- Carries the hinge of a swing-up wheelchair arm, on the front of a back post.
- Datum: the hinge axis, which runs across the chair. The post is 25 mm square with corners rounded to 3 mm, and its front face lies 10 mm behind the axis.
- Two flanged bronze bushes go in, one from each side: 12 mm bore for the hinge bolt, 14 mm outside, 12 mm long under a flange 20 mm across and 2 mm thick.
- The arm's two cheeks stand 29.4 mm apart and must swing freely past the flanges.
- Load: up to 820 N across the axis, when the rider pulls hard on the arm's grip.
- The left and right hinges of a frame must line up.
- Outdoors. 600 a year.

A round boss would touch the flat post along a line only. This one is round in front and square behind, so a flat foot 20 mm wide and 25 mm long lies on the post and can be welded all round. Its ends are flush with the post's sides, so there the weld fills the grooves over the post's rounded corners. It is ground flush, or it would hold the bush flanges off.

It is sawn from S355 bar, and its front is rounded to a 10 mm radius, the same as the bush flanges. That leaves 3 mm of steel round the 14 mm bore. The load is light: 820 N on 12 × 24 mm of bush is under 3 MPa.

At 25 mm long, with 2 mm of flange at each end, it leaves 0.4 mm of play between the cheeks. The bore is drilled and reamed only after welding, both bosses in line, because weld heat would pull a finished bore out of true. Small chamfers lead the bushes in.

CAD program (CadQuery, mm):

```python
"""Hinge boss. Its flat foot is welded all round on the front of a back post; reamed for two bushes after welding."""

import cadquery as cq

SEAT_TUBE = (25, 2)
HALF = SEAT_TUBE[0] / 2
LEAD_IN = 0.5
HINGE_BUSH_D = 14
HINGE_D = 20


boss = (
    cq.Workplane("XY", origin=(0, 0, -HALF))
    .moveTo(-HINGE_D / 2, 0)
    .threePointArc((0, -HINGE_D / 2), (HINGE_D / 2, 0))
    .lineTo(HINGE_D / 2, HINGE_D / 2)
    .lineTo(-HINGE_D / 2, HINGE_D / 2)
    .close()
    .extrude(2 * HALF)
    .faces(">Z")
    .workplane(origin=(0, 0, 0))
    .hole(HINGE_BUSH_D)
)

# Chamfers both mouths of the bore
boss = boss.edges("%CIRCLE").edges(cq.selectors.RadiusNthSelector(0)).chamfer(LEAD_IN)

result = boss
```
